Each of a rover's four wheel units hangs from a vertical pivot and is steered through it. Take the top of the wheel unit's housing as zero, heights upward. The housing offers a 24 mm H7 recess 3.5 mm deep, six M6 threads on a 56 mm circle and two 12 mm stop-pin holes 27 mm from the axis. Two 30 × 55 × 13 mm angular-contact bearings sit at 20 to 33 and 43 to 56 mm, drawn together by an M30×1.5 nut with a tab washer, up to about 64 mm. A fixed plate with a 46 mm hole spans 14 to 20 mm. From 66 to 86 mm an actuator's socket, 26 mm round with flats 22 mm apart, turns the pivot with up to 156 N m, and an M8 set screw in the socket presses on one flat at 80.5 mm; a kerb may give 300. The wheel's 400 N acts 200 mm off the axis. A cable loom must pass through the middle. Yearly need: 200.

The part is a hollow shaft with a flange, bent by 400 N × 200 mm = 80 N m. At the lower bearing the section is 30 mm outside and 14 mm inside, which gives about 32 MPa. A kerb's 300 N m is worse: between the flats, taken as a 22 mm tube, it gives about 170 MPa of shear, hence 42CrMo4. It is turned from bar, then milled and drilled, and zinc-plated with the seats masked.

The 72 mm flange is 6 mm thick. M6 heads on it end at 12 mm, 2 mm under the fixed plate. A 3 mm spigot centres it in the housing. A 37 mm shoulder passes the plate's hole and carries the lower bearing's inner ring at 20 mm.

Two flats, 11 mm either side of the axis, take the actuator's torque. A slot in the thread holds the tab washer's tongue. The 14 mm bore opens at both ends so that the loom doesn't chafe.

The part in build123d (millimetres):

```python
"""Kingpin."""

import math
from build123d import *

ARM_Z = 100
CLEAR = {3: 3.4, 4: 4.5, 5: 5.5, 6: 6.6, 8: 9}


def circle_of(d, count, start=0):
    return [(d / 2 * math.cos(a), d / 2 * math.sin(a)) for a in (math.radians(start + 360 * k / count) for k in range(count))]


FLOOR_Z = 162
FLOOR_T = 6
FLOOR_TOP = FLOOR_Z + FLOOR_T
KNUCKLE_TOP = 48
KINGPIN_Z, KINGPIN_SCREWS = ARM_Z + KNUCKLE_TOP, circle_of(56, 6)
STOP_PIN_R = 27
STOP_PIN_D = 12
STOP_PINS = circle_of(2 * STOP_PIN_R, 2, 90)
KINGPIN_FLAT = 11
TAB_SLOT = (5, 3)
STEER_BEARING, SPACER_H = (30, 55, 13), 10
STEER_NUT_Z = FLOOR_TOP + 2 * STEER_BEARING[2] + SPACER_H
UNDER = (Align.CENTER, Align.CENTER, Align.MAX)
CUT = Mode.SUBTRACT


def outline(points):
    """A face through corners (x, y), or (x, y, radius) where they are rounded."""
    ends = []
    for k, point in enumerate(points):
        here = Vector(point[:2])
        if len(point) == 2:
            ends.append((here, None, here))
            continue
        back, on = ((Vector(points[(k + i) % len(points)][:2]) - here).normalized() for i in (-1, 1))
        half, r = math.radians(back.get_angle(on)) / 2, point[2]
        ends.append((here + back * (r / math.tan(half)), here + (back + on).normalized() * (r / math.sin(half) - r), here + on * (r / math.tan(half))))
    edges = []
    for (start, middle, end), (following, _, _) in zip(ends, ends[1:] + ends[:1]):
        if middle is not None:
            edges.append(Edge.make_three_point_arc(start, middle, end))
        if (following - end).length > 1e-6:
            edges.append(Edge.make_line(end, following))
    face = Face(Wire(edges))
    return face if face.normal_at().Z > 0 else outline(points[::-1])


def level(z, down=False):
    """A level plane, seen from above or (with the same Y) from below."""
    return Plane((0, 0, z), (-1, 0, 0), (0, 0, -1)) if down else Plane.XY.offset(z)


def block(xs, ys, zs, mode=Mode.ADD):
    with Locations((xs[0], ys[0], zs[0])):
        Box(xs[1] - xs[0], ys[1] - ys[0], zs[1] - zs[0], align=Align.MIN, mode=mode)


def holes(plane, spots, d, depth):
    with Locations(*[plane.location * Pos(*spot) for spot in spots]):
        Cylinder(d / 2, depth, align=UNDER, mode=CUT)


def tab_slot(d, z0, z1):
    """The slot for a tab washer's tongue, on the +Y side of a shaft."""
    with BuildSketch(Plane.XZ.offset(TAB_SLOT[1] - d / 2)) as slot:
        with Locations((0, (z0 + z1) / 2)):
            SlotCenterToCenter(z1 - z0, TAB_SLOT[0], rotation=90)
    extrude(slot.sketch, -2 * TAB_SLOT[1], mode=CUT)


seat, thread, top = FLOOR_TOP - KINGPIN_Z, STEER_NUT_Z + 9.5 - KINGPIN_Z, 86
with BuildPart() as pin:
    with BuildSketch(Plane.XZ):
        add(outline([(8, -3), (11.5, -3), (11.98, -2.5), (11.98, 0), (36, 0), (36, 6), (18.5, 6, 2), (18.5, seat), (15, seat),
                     (15, thread - 1), (14, thread), (12.98, thread), (12.98, top - 1), (12, top), (8, top), (7, top - 1), (7, -2)]))
    revolve(axis=Axis.Z)
    for ys in ((-15, -KINGPIN_FLAT), (KINGPIN_FLAT, 15)):  # two flats take the actuator's torque, and a set screw takes up their play
        block((-15, 15), ys, (thread + 0.5, top), CUT)
    tab_slot(STEER_BEARING[0], STEER_NUT_Z - 0.5 - KINGPIN_Z, thread + 1)
    holes(level(6), KINGPIN_SCREWS, CLEAR[6], 6)
    holes(level(6), STOP_PINS, STOP_PIN_D, 6)

result = pin.part
```
